Two leads, 6.5 and 5.5 mm thick, pass through the middle of a robot's wrist joint and must never touch the motor shaft that spins round them at 3,000 rpm. The shaft's bore is 19 mm. The guard is held at the reducer's output flange, which turns with the hand by 115° each way. That flange has a flat face with an 18.06 mm bore and three M3 threads on a 24.5 mm circle. The hand's casting stands on the same face, and leaves an opening 33 mm across round them. Measured from the flange's face, the spinning shaft ends 128 mm away, and a soft bush that grips 3 mm of the guard's end has to clear it. The leads may press sideways on the free end with 20 N. They twist inside, in grease. 300 a year.

The flange's bore sets the outside at 18 mm, which leaves 0.5 mm all round to the spinning shaft. Inside, the two leads need 12 mm side by side. A 16 mm bore gives them room to twist and leaves a 1 mm wall.

That wall is stiff enough. With I = 1,936 mm⁴, 20 N at the end of 132 mm bends it by 20 × 132³ / (3 × 69,000 × 1,936) = 0.11 mm, well inside the 0.5 mm gap.

The tube is 132 mm long, so it ends 4 mm past the shaft. The bush takes 3 mm of that and stays 1 mm clear.

A flange 31 mm across and 2 mm thick carries three M3 screws. The mouth has a 1 mm chamfer, so the leads meet no sharp edge there.

It is turned from 6061-T6 bar in one piece with its flange. It is drilled through first, while the bar is still thick, and the outside is then turned with a centre in the bore's end, because the tube is slender.

CAD program (CadQuery, mm):

```python
"""J5 sleeve."""

import cadquery as cq

CLEARANCE = 3.4  # M3

# A cable sleeve; its flange stands on z = 0 and its tube reaches down.
outside = 18
bore = 16
length = 132
flange_d = 31

# A bolt circle: diameter, count, angle of the first hole
circle = 24.5
count = 3
start = 0

SLEEVE_FLANGE = 2

flange = cq.Workplane("XY").circle(flange_d / 2).extrude(SLEEVE_FLANGE).edges("%CIRCLE").chamfer(0.3)
tube = cq.Workplane("XY").circle(outside / 2).extrude(-length)

result = (
    flange.union(tube)
    .faces(">Z").workplane(origin=(0, 0, SLEEVE_FLANGE))
    .hole(bore)
    .faces("<Z").edges().chamfer(0.3)
    .faces(">Z").edges(cq.selectors.RadiusNthSelector(0)).chamfer(1)
    .faces(">Z").workplane(origin=(0, 0, SLEEVE_FLANGE))
    .polarArray(circle / 2, start, 360, count)
    .hole(CLEARANCE)
)
```
